To calibrate the overload release of a circuit breaker, an M3 x 8 set screw bends the level span of a brass heater, 8 mm wide and 1.2 thick; this part holds the screw and must return its force to the heater, not to the plastic case. Taking the span's top face and the rear face of the heater's upright end as datums, the screw stands 7.8 mm behind the upright with its point on the span, the upright is 6.6 mm high, and the corner between them has a radius of 1 mm. A case wall, open only round the screw, lies 6.8 mm above the span; the heater reaches about 110 °C, and production is 400,000 a year.

What matters here is stiffness: the screw should bend the heater, not its own support. I use steel 1.5 mm thick and as wide as the heater, 8 mm. Per length it is 210 x 1.5³ / (110 x 1.2³) = 3.7 times as stiff as the brass span.

The bracket is an L. Its leg stands against the heater's upright, starts where the 1 mm corner radius ends, and has 3.3 mm of flat height for brazing, or 26 mm². Steel brazed to brass keeps the whole force in metal, and 110 °C does not soften it.

The arm's top is 6.6 mm above the span, 0.2 under the case wall. It holds three turns of M3 thread and runs 4 mm past the screw's axis, so there is metal all round the hole. The hole's edge is 4 mm from the start of the bend, so bending does not distort the thread.

It is pierced, tapped and blanked in one die, then bent and nickel plated.

CAD program (FreeCAD, mm):

```python
"""Setting bracket. Carries the setting screw, whose force thus stays in metal.

X runs forward from the back of the breaker's case and Y up from its foot; Z = 0 is the middle of the heater's width.
The heater's span has its top face at Y = 57.2, and its upright has its rear face at X = 24.8.
"""

import FreeCAD as App
import Part
from FreeCAD import Vector
from math import cos, radians, sin

PLATE_X = 26
HEATER_T = 1.2
HEATER_R = 1
HEATER_Y = 56
HEATER_TOP = 63.8
BIMETAL_W = 8
SETTING_X = 17
SETTING_D = 3
BRACKET_T = 1.5
BRACKET_R = 0.8  # inside the bend

BRACKET_X = PLATE_X - HEATER_T - BRACKET_T / 2

x0 = SETTING_X - 4
y0 = HEATER_Y + HEATER_T + HEATER_R
z0 = -BIMETAL_W / 2
r_out = BRACKET_R + BRACKET_T
bend_x = BRACKET_X + BRACKET_T / 2 - r_out
bend_y = HEATER_TOP - r_out


def on_bend(r, angle):
    """A point of the bend, at radius r from its axis."""
    return Vector(bend_x + r * cos(radians(angle)), bend_y + r * sin(radians(angle)), z0)


inner = [on_bend(BRACKET_R, a) for a in (0, 45, 90)]
outer = [on_bend(r_out, a) for a in (0, 45, 90)]
inner_foot = Vector(inner[0].x, y0, z0)
outer_foot = Vector(outer[0].x, y0, z0)
inner_end = Vector(x0, inner[2].y, z0)
outer_end = Vector(x0, outer[2].y, z0)

profile = Part.Wire([
    Part.LineSegment(inner_foot, outer_foot).toShape(),
    Part.LineSegment(outer_foot, outer[0]).toShape(),
    Part.Arc(*outer).toShape(),
    Part.LineSegment(outer[2], outer_end).toShape(),
    Part.LineSegment(outer_end, inner_end).toShape(),
    Part.LineSegment(inner_end, inner[2]).toShape(),
    Part.Arc(*reversed(inner)).toShape(),
    Part.LineSegment(inner[0], inner_foot).toShape(),
])
bracket = Part.Face(profile).extrude(Vector(0, 0, BIMETAL_W))

hole = Part.makeCylinder(SETTING_D / 2, BRACKET_T + 2, Vector(SETTING_X, HEATER_TOP + 1, 0), Vector(0, -1, 0))
bracket = bracket.cut(hole)

result = bracket
Part.show(result)
```
